Needed: a seal under the flat round cover that closes the elbow end of a robot's upper arm.

- The hub's face is a ring, 141 mm outside and 114 mm inside, milled flat.
- The cover is a 2 mm aluminium sheet, 141 mm across.
- Four M4 screws hold it, on a 128 mm circle at 45° to the arm's length. Each passes a steel ring 7 mm outside and 1 mm thick, on which it clamps.
- The thin cover must not bow between its screws.
- Protection to IP54. The cover comes off when the joint's screws or the harness need attention.
- Yearly need: 400.

With only four screws on a thin cover, about 90 mm apart in a straight line, the seal has to yield under little force. Solid rubber would lift the sheet between the screws. Closed-cell EPDM sponge gives way easily and still keeps water out.

It is 1.5 mm thick and is pressed to the 1 mm that the steel rings allow. The ring measures 141 mm outside and 114 mm inside, so it uses the whole width of the hub's face, 13.5 mm.

Four 7 mm eyes take the steel rings. They leave 3 mm of foam toward the outside and 3.5 mm toward the opening, so no screw breaks the sealing band.

Laser cutting from sheet needs no tool of its own.

The part in OpenSCAD (millimetres):

```openscad
// Elbow hub gasket.

$fn = 192;

GASKET = 1.5;
SPACER = [4.3, 7];          // the ring in each eye of a gasket, on which its screw clamps: bore, outside
ELBOW_R = 71;
HUB_RIM = [89, 57, 16];     // inner radius of the shoulder's and the elbow's rim, depth
ELBOW_HUB_HOLES = [4, 128, 45];     // count, pitch circle diameter, first angle

module circle_of(count, pcd, first = 0) {
    for (k = [0 : count - 1])
        rotate(first + 360 * k / count)
            translate([pcd / 2, 0])
                children();
}

linear_extrude(GASKET)
    difference() {
        circle(ELBOW_R - 0.5);
        circle(HUB_RIM[1]);
        circle_of(ELBOW_HUB_HOLES[0], ELBOW_HUB_HOLES[1], ELBOW_HUB_HOLES[2])
            circle(d = SPACER[1]);
    }
```
